This is the lower half of a robotic mower's watertight chassis (IP45, 100,000 a year), and it ties drives, caster, cutter and battery together. Datum: drive axle (x 0), ground (z 0).

A lid closes it at z 140, with a rib 2.3 mm deep that presses on a 4 mm foam cord. Two 42 mm gearmotors lie on the axle at z 103, with flanges at y ±110 and screws at ±20.5 mm; each gives 4 N m. Caster bearings, 16 x 5 mm, sit at x 282, from z 106 and z 129; the caster's wheel sweeps 62 mm round them, up to z 79, and its arm 46 mm, up to z 92. A 68 mm motor cup slides through the floor at x 115, sealed by a bellows of 74 mm bore, on 6 mm rods at x 59, y ±24, beside an 8 mm spindle at x 48. The battery, 70 x 97 x 24 mm, lies at x −79. A charging socket bolts on at x 287, y ±35. One hand must carry the 7.3 kg mower by the tail.

PC-ABS is tough enough for a box that takes every load, and moulding puts all the seats into one piece. Walls are 4 mm with 1.5° draft and a 2 mm inside radius along the floor.

The floor steps: z 68 round the cutter, 76 under the battery, and 100 at the tail, 8 mm over the caster's arm. The cutter's opening has a 75 mm collar, 7 mm high, for the bellows to grip.

The cord's groove is 5 mm deep. The lid's rib leaves 2.7 mm, so the cord is squeezed by a third. Ten screw bosses stand outside it, where a leaking thread does no harm. The caster's boss is outside too.

Collars carry the motors. 4 N m on four screws at 29 mm radius is 34 N each. These collars are the only features that need slides.

Behind the caster's boss a wall 38 mm deep forms the handle, with 29 x 84 mm for fingers.

CAD program (build123d, mm):

```python
"""Lower chassis."""

import math
from functools import cache
from build123d import *

DRAFT, PIN_DRAFT = 1, 0.6
WHEEL_R = 103
SWIVEL_X = 282
SWIVEL_BEARINGS = (106, 129)
BEARING_WIDE = 5
TUB = [(-140, 40, 12), (-98, 70, 20), (-50, 100, 20), (110, 100, 40), (190, 70, 40), (266, 48, 14)]
TUB_WALL, TUB_DRAFT, TUB_CORNER = 4, 1.5, 2  # wall, draft, inside radius
FLOOR_Z = 68
NOSE_FLOOR_Z = 76
TAIL_FLOOR_Z = 100
JOINT_Z = 140
FLOOR_LINE = [(-160, NOSE_FLOOR_Z), (-44, NOSE_FLOOR_Z, 8), (-32, FLOOR_Z, 8), (212, FLOOR_Z, 8), (228, TAIL_FLOOR_Z, 8), (290, TAIL_FLOOR_Z)]
GROOVE_WIDE = 4.2
GROOVE_DEEP = 5
LIP = 2
CHASSIS_SCREWS = [(0, 0.5), (2, 0.08), (2, 0.8), (3, 0.7), (4, 0.85)]  # side of the tub, share of its length
TAIL_PLATE, HANDLE_DEEP = (326, 46), 38  # its end, half width; the wall that the fingers hook over, 29 behind the caster's boss
SOCKET_SCREWS = [(287, 35)]
MOTOR_D = 42
COLLAR_Y = 110
MOTOR_BOLT = 20.5
BATTERY_X, BATTERY, HOLDER_SCREW_Y, PAD = -79, (70, 97, 24), 57, (18, 80, 3)
HOLDER_Z = NOSE_FLOOR_Z + TUB_WALL + BATTERY[2] + PAD[2] * 2 / 3
DISC_X = 115
CUT_RANGE = (20, 50)
CUP_TOP = 80
CUP_D = 68
SLEEVE_Z = (63, 95)
ROD_EAR = (-56, 24)
ROD_D = 6
COLLAR_TOP = 79
SPINDLE_FOOT = 72
SPINDLE_X = 48
SPINDLE_D = 8
CAM_LONG = 26
PEG_Z = CUP_TOP - 0.2
CAM_Z = PEG_Z + sum(CUT_RANGE) / 2
RODS = [(DISC_X + ROD_EAR[0], ROD_EAR[1])]
SPINDLE_SOCKETS = (CAM_Z - CAM_LONG - 0.3, CAM_Z + CAM_LONG + 0.1)
ROD_SOCKETS = (CUT_RANGE[0] + SLEEVE_Z[0] - 0.1, CUT_RANGE[1] + SLEEVE_Z[1] + 0.1)
PILOT = 3.2


def both(places):
    """Each place on the left and on the right."""
    return [(x, side * y, *rest) for x, y, *rest in places for side in (-1, 1)]


def whole(half):
    """A closed outline from its half."""
    half = [p for p in half if p[1]]
    return [(x, -y, *r) for x, y, *r in half] + half[::-1]


def inset(corners, by):
    """The outline (u, v, radius) moved inward."""
    points = [Vector(*c[:2]) for c in corners]
    hand = math.copysign(1, sum(a.cross(b).Z for a, b in zip(points, points[1:] + points[:1])))
    moved = []
    for k, (p, corner) in enumerate(zip(points, corners)):
        a, b = (p - points[k - 1]).normalized(), (points[(k + 1) % len(points)] - p).normalized()
        q = p + Vector(-a.Y - b.Y, a.X + b.X) * (hand * by / (1 + a.dot(b)))
        moved.append((q.X, q.Y, *(max(r - by * hand * math.copysign(1, a.cross(b).Z), 0.4) for r in corner[2:] if r)))
    return moved


def outline(corners, level=0, plane=Plane.XY):
    """A closed wire through corners (u, v) or (u, v, radius)."""
    points, turns = [Vector(*c[:2], level) for c in corners], []
    for k, (p, corner) in enumerate(zip(points, corners)):
        a, b = (points[k - 1] - p).normalized(), (points[(k + 1) % len(points)] - p).normalized()
        r, half = sum(corner[2:]), math.radians(a.get_angle(b)) / 2
        turns.append([p + a * (r / math.tan(half)), p + (a + b).normalized() * (r / math.sin(half) - r), p + b * (r / math.tan(half))] if r else [p])
    edges = []
    for turn, following in zip(turns, turns[1:] + turns[:1]):
        turn = [plane.from_local_coords(p) for p in turn]
        edges += [Edge.make_three_point_arc(*turn)] if len(turn) == 3 else []
        edges.append(Edge.make_line(turn[-1], plane.from_local_coords(following[0])))
    return Wire(edges)


def oblong(u0, u1, v0, v1, r=0):
    return [(u0, v0, r), (u1, v0, r), (u1, v1, r), (u0, v1, r)]


def prism(corners, start, end, draft=0, plane=Plane.XY):
    """The outline drawn out from start to end; it narrows toward the end by the draft."""
    if not draft:
        return Solid.extrude(Face(outline(corners, start, plane)), plane.z_dir * (end - start))
    return Solid.make_loft([outline(corners, start, plane), outline(inset(corners, abs(end - start) * math.tan(math.radians(draft))), end, plane)], True)


def across(corners, y0=-300, y1=300):
    """A side view (x, z) drawn out across the mower."""
    return prism(corners, -y0, -y1, 0, Plane.XZ)


def below(edge, lift=0):
    """All that lies under a line (x, z) of the side view."""
    return across(inset([*edge, (edge[-1][0], -60), (edge[0][0], -60)], -lift))


def pin(u, v, start, end, d, draft=0, plane=Plane.XY):
    """A boss or hole of diameter d at its start; it narrows toward the end by the draft."""
    foot = Plane(plane.from_local_coords((u, v, start)), plane.x_dir, plane.z_dir * math.copysign(1, end - start))
    long = abs(end - start)
    return Solid.make_cone(d / 2, d / 2 - long * math.tan(math.radians(draft)), long, foot) if draft else Solid.make_cylinder(d / 2, long, foot)


def turned(profile, x=0, y=0, turn=0):
    """A profile (radius, height) revolved about an upright axis."""
    return Solid.revolve(Face(outline(profile, 0, Plane.XZ)), 360, Axis.Z).moved(Location((x, y, 0), turn))


def boss(x, y, root, end, d=8, pilot=PILOT, plane=Plane.XY):
    """A screw boss and its pilot hole, which is cored down to the wall if the core pin bears it."""
    grown = 2 * abs(end - root) * math.tan(math.radians(PIN_DRAFT))
    deep = min(abs(end - root) - 1, 10.5 * pilot)
    return pin(x, y, root, end, d + grown, PIN_DRAFT, plane), pin(x, y, end, end + math.copysign(deep, root - end), pilot, PIN_DRAFT, plane)


def add_bosses(bosses):
    add([solid for solid, _ in bosses])
    add([hole for _, hole in bosses], mode=Mode.SUBTRACT)


def tub_plan(grown=0):
    return inset(whole(TUB), -grown)


def beside_tub(side, share, by):
    """A place outside one of the tub's sides, and the way out."""
    a, b = Vector(*TUB[side][:2]), Vector(*TUB[side + 1][:2])
    way = (b - a).normalized()
    p = a + (b - a) * share + Vector(-way.Y, way.X) * by
    return round(p.X, 1), round(p.Y, 1), math.degrees(math.atan2(way.X, -way.Y))


def chassis_screws():
    return [(x, side * y, side * way) for x, y, way in (beside_tub(*place, GROOVE_WIDE + LIP + 3.3) for place in CHASSIS_SCREWS) for side in (-1, 1)]


def eased(solid, r, way):
    """The solid, rounded where its walls meet its top (way 1) or its bottom (way -1)."""
    rims = [edge for face in solid.faces() if face.normal_at().Z * way > 0.3 for edge in face.edges()]
    return solid.fillet(r, [edge for edge in rims if sum(edge.is_same(other) for other in rims) == 1])


@cache
def tub_form(t=0):
    return eased(prism(inset(tub_plan(), t - 0.26), JOINT_Z + 10, 50, TUB_DRAFT) - below(FLOOR_LINE, t), TUB_CORNER + TUB_WALL - t, -1)


def motor_bolts():
    return [(u * MOTOR_BOLT, v * MOTOR_BOLT) for u in (-1, 1) for v in (-1, 1)]


def motor_bore(side):
    """The gearmotor's seat with its lead-in, and the pilot holes of its screws."""
    seat = pin(WHEEL_R, 0, side * 94, side * (COLLAR_Y + 1), MOTOR_D + 0.4, -0.6, Plane.ZX) + pin(WHEEL_R, 0, side * (COLLAR_Y + 1), side * (COLLAR_Y - 2), MOTOR_D + 2.9, 30, Plane.ZX)
    return [seat, *(pin(WHEEL_R + u, v, side * (COLLAR_Y + 1), side * (COLLAR_Y - 11), PILOT, PIN_DRAFT, Plane.ZX) for u, v in motor_bolts())]


floor, groove_z, rim = FLOOR_Z + TUB_WALL, JOINT_Z - GROOVE_DEEP, GROOVE_WIDE + LIP
shelf = NOSE_FLOOR_Z + TUB_WALL
with BuildPart() as tub:
    add(tub_form() - prism(oblong(-200, 300, -200, 200), JOINT_Z, 160))
    add(Solid.make_loft([outline(tub_plan(by), z) for by, z in ((-1, groove_z - 3.7), (rim - 0.15, groove_z - 2.5), (rim, JOINT_Z))], True))
    # Motor collars
    for side in (-1, 1):
        add([pin(WHEEL_R, 0, side * 97, side * COLLAR_Y, MOTOR_D + 9.5, DRAFT, Plane.ZX), *(pin(WHEEL_R + u, v, side * 97, side * COLLAR_Y, 8.6, DRAFT, Plane.ZX) for u, v in motor_bolts())])
    # Screw bosses outside the seal, each with a web
    add([pin(x, y, JOINT_Z, JOINT_Z - 15, 8.8, DRAFT) for x, y, _ in chassis_screws()])
    add([prism(oblong(-11, 0, -1.2, 1.2), groove_z - 1, JOINT_Z - 14, DRAFT).moved(Location((x, y, 0), way)) for x, y, way in chassis_screws()])
    # The tail: a plate with the carrying handle, the caster's boss, two webs and the charging socket's bosses
    add(prism(oblong(TUB[-1][0] + rim - 1, TAIL_PLATE[0], -TAIL_PLATE[1], TAIL_PLATE[1], 4), JOINT_Z, JOINT_Z - TUB_WALL, DRAFT))
    end, half = TAIL_PLATE
    grip = oblong(TUB[-1][0] - 14, end - 0.3, 0.3 - half, half - 0.3, 6)
    add(prism(grip, JOINT_Z - 1, JOINT_Z - HANDLE_DEEP, PIN_DRAFT) - prism(inset(grip, TUB_WALL - 0.2), JOINT_Z - 1, JOINT_Z - HANDLE_DEEP, -PIN_DRAFT))
    add([pin(SWIVEL_X, 0, JOINT_Z, SWIVEL_BEARINGS[0], 21.8, 0.6), *(pin(x, y, JOINT_Z, JOINT_Z - 14, 8.8, DRAFT) for x, y in both(SOCKET_SCREWS))])
    add([prism(oblong(TUB[-1][0] - 3, SWIVEL_X - 4, y - 1.5, y + 1.5), JOINT_Z - 2, SWIVEL_BEARINGS[0] + 1, 0.6) for y in (-6.5, 6.5)])
    add(tub_form(TUB_WALL), mode=Mode.SUBTRACT)
    add(prism(tub_plan(GROOVE_WIDE), JOINT_Z + 1, groove_z, DRAFT) - prism(tub_plan(0.05), groove_z, JOINT_Z + 1, DRAFT), mode=Mode.SUBTRACT)
    # On the floor: the cup's collar, sockets for spindle and guide rods, the battery's nest, stiffening ribs
    add([pin(DISC_X, 0, floor - 1, COLLAR_TOP, CUP_D + 7, DRAFT), pin(SPINDLE_X, 0, floor - 1, SPINDLE_SOCKETS[0], 15, DRAFT), *(pin(x, y, floor - 1, ROD_SOCKETS[0], 13, DRAFT) for x, y in both(RODS))])
    nest = oblong(BATTERY_X - BATTERY[0] / 2, BATTERY_X + BATTERY[0] / 2, -BATTERY[1] / 2, BATTERY[1] / 2, 3)
    add(prism(inset(nest, -2.6), shelf - 3, shelf + 8, DRAFT) - prism(inset(nest, -0.3), shelf - 3, shelf + 8, -DRAFT))
    add([prism(oblong(x - 1.2, x + 1.2, -half, half), floor - 1, floor + 7, DRAFT) for x, half in ((34, 96), (198, 63.5))])
    add([prism(oblong(-36, end, side * y - 1.2, side * y + 1.2), floor - 1, floor + 6.5, DRAFT) for y, end in ((54, 210), (76, 162)) for side in (-1, 1)])
    add([prism(oblong(x - 1.4, x + 1.4, *sorted((side * 88, side * 98))), floor - 1, JOINT_Z - 3, PIN_DRAFT) & tub_form(1) for x in (-34, 34, 70, 106) for side in (-1, 1)])
    add_bosses([boss(BATTERY_X, side * HOLDER_SCREW_Y, shelf - 1, HOLDER_Z) for side in (-1, 1)])
    low, high = SWIVEL_BEARINGS
    add([*motor_bore(-1), *motor_bore(1), pin(DISC_X, 0, FLOOR_Z - 1, COLLAR_TOP + 1, CUP_D + 1, -DRAFT),
         pin(SPINDLE_X, 0, SPINDLE_FOOT, SPINDLE_SOCKETS[0], SPINDLE_D + 0.2, -PIN_DRAFT), *(pin(x, y, SPINDLE_FOOT, ROD_SOCKETS[0], ROD_D + 0.05, -PIN_DRAFT) for x, y in both(RODS)),
         turned([(0, low), (7.96, low), (7.96, low + BEARING_WIDE), (6.7, low + BEARING_WIDE), (7, high), (7.96, high), (7.96, high + BEARING_WIDE), (8.4, high + BEARING_WIDE + 0.6), (8.5, JOINT_Z), (0, JOINT_Z)], SWIVEL_X),
         *(pin(x, y, JOINT_Z, JOINT_Z - 12, PILOT, PIN_DRAFT) for x, y, *_ in chassis_screws() + both(SOCKET_SCREWS))], mode=Mode.SUBTRACT)

result = tub.part
```
